A drone's outrunner motor needs a shaft that holds its turning bell and rotor in two 6002 bearings (15 x 32 x 9 mm). Heights are from the motor's mounting face: the bearings occupy 6 to 15 and 63 to 72 mm, with 1 mm above the upper one for a wave washer of 20 mm outside diameter. The bell's underside is at 82 mm and its top at 88 mm, where the rotor head begins; bell and head have a 10 mm centre bore and four M4 screws on a 30 mm circle, coming from above. Lift of 250 N pulls the shaft upward, and must reach the lower bearing through a washer and an M6 screw at the bottom. Allow 8 N m of bending from gusts. Motor torque passes straight from bell to head. Rain and fertiliser dust get in; 200 a year.

Because torque bypasses the shaft, it only has to resist lift and bending. At 15 mm diameter, 8 N m gives 8,000 / 331 = 24 MPa, so free-cutting 303 stainless is strong enough and stands the wet.

It is turned from bar in two chuckings. The bearing seat is 14.98 mm, a sliding fit, so the wave washer can push the inner rings into preload before they are bonded. A 20 mm shoulder at 73 mm gives that washer its seat. Above it, a 40 mm flange, 6 mm thick, carries the bell and is tapped through for the four M4 screws.

A 9.97 mm pilot continues 14 mm above the flange: through the 6 mm bell and 8 mm into the rotor head, so one diameter centres both. The lower end has a blind M6 thread, 11 mm deep, for the screw that holds the thrust washer.

CAD program (CadQuery, mm):

```python
"""Rotor shaft."""

import cadquery as cq

BEARING_BORE = 15
BEARING_WIDTH = 9
BEARING_Z = (6, 63)
BASE_TOP = BEARING_Z[1] + BEARING_WIDTH
BELL_UNDER = 82
HEAD_Z = 88
ROTOR_PILOT, ROTOR_HOLES = 10, 30  # four M4 on this circle
SHAFT_FLANGE_D, SHAFT_FLANGE = 40, 6
WAVE_WASHER = 1
WASHER_D = 20
PITCH = {3: 0.5, 4: 0.7, 5: 0.8, 6: 1, 8: 1.25, 10: 1.5}  # metric coarse


def tap_depth(d, depth):
    """How deep the drill goes under a blind thread."""
    return depth + 3 * PITCH[d]


def tapped(d, depth):
    """A blind thread down from the origin, with the drilled hole and its point under it."""
    core, deep = (d - PITCH[d]) / 2, tap_depth(d, depth)
    return (
        cq.Workplane("XZ")
        .polyline([(0, 0), (d / 2, 0), (d / 2, -depth), (core, -depth), (core, -deep), (0, -deep - 0.6 * core)])
        .close()
        .revolve(360, (0, 0, 0), (0, 1, 0))
    )


SHAFT_SEAT = BEARING_BORE / 2 - 0.011  # f6: the inner rings slide until the wave washer has preloaded them, and are bonded there
SHAFT_THREAD = 11
FLANGE_FILLET = 1

shaft = (
    cq.Workplane("XZ")
    .moveTo(0, BEARING_Z[0])
    .lineTo(SHAFT_SEAT - 0.4, BEARING_Z[0])
    .lineTo(SHAFT_SEAT, BEARING_Z[0] + 0.7)
    .lineTo(SHAFT_SEAT, BASE_TOP + WAVE_WASHER)
    .lineTo(WASHER_D / 2, BASE_TOP + WAVE_WASHER)
    .lineTo(WASHER_D / 2, BELL_UNDER - SHAFT_FLANGE - FLANGE_FILLET)
    .tangentArcPoint((FLANGE_FILLET, FLANGE_FILLET), relative=True)
    .lineTo(SHAFT_FLANGE_D / 2, BELL_UNDER - SHAFT_FLANGE)
    .lineTo(SHAFT_FLANGE_D / 2, BELL_UNDER)
    .lineTo(ROTOR_PILOT / 2 - 0.015, BELL_UNDER)
    .lineTo(ROTOR_PILOT / 2 - 0.015, HEAD_Z + 7.5)
    .lineTo(ROTOR_PILOT / 2 - 0.5, HEAD_Z + 8)
    .lineTo(0, HEAD_Z + 8)
    .close()
    .revolve(360, (0, 0, 0), (0, 1, 0))
)

shaft = (
    shaft.copyWorkplane(cq.Workplane("XY", origin=(0, 0, BELL_UNDER)))
    .polarArray(ROTOR_HOLES / 2, 45, 360, 4)
    .hole(4)
)

shaft = shaft.cut(
    tapped(6, SHAFT_THREAD).rotate((0, 0, 0), (1, 0, 0), 180).translate((0, 0, BEARING_Z[0]))
)

result = shaft
```
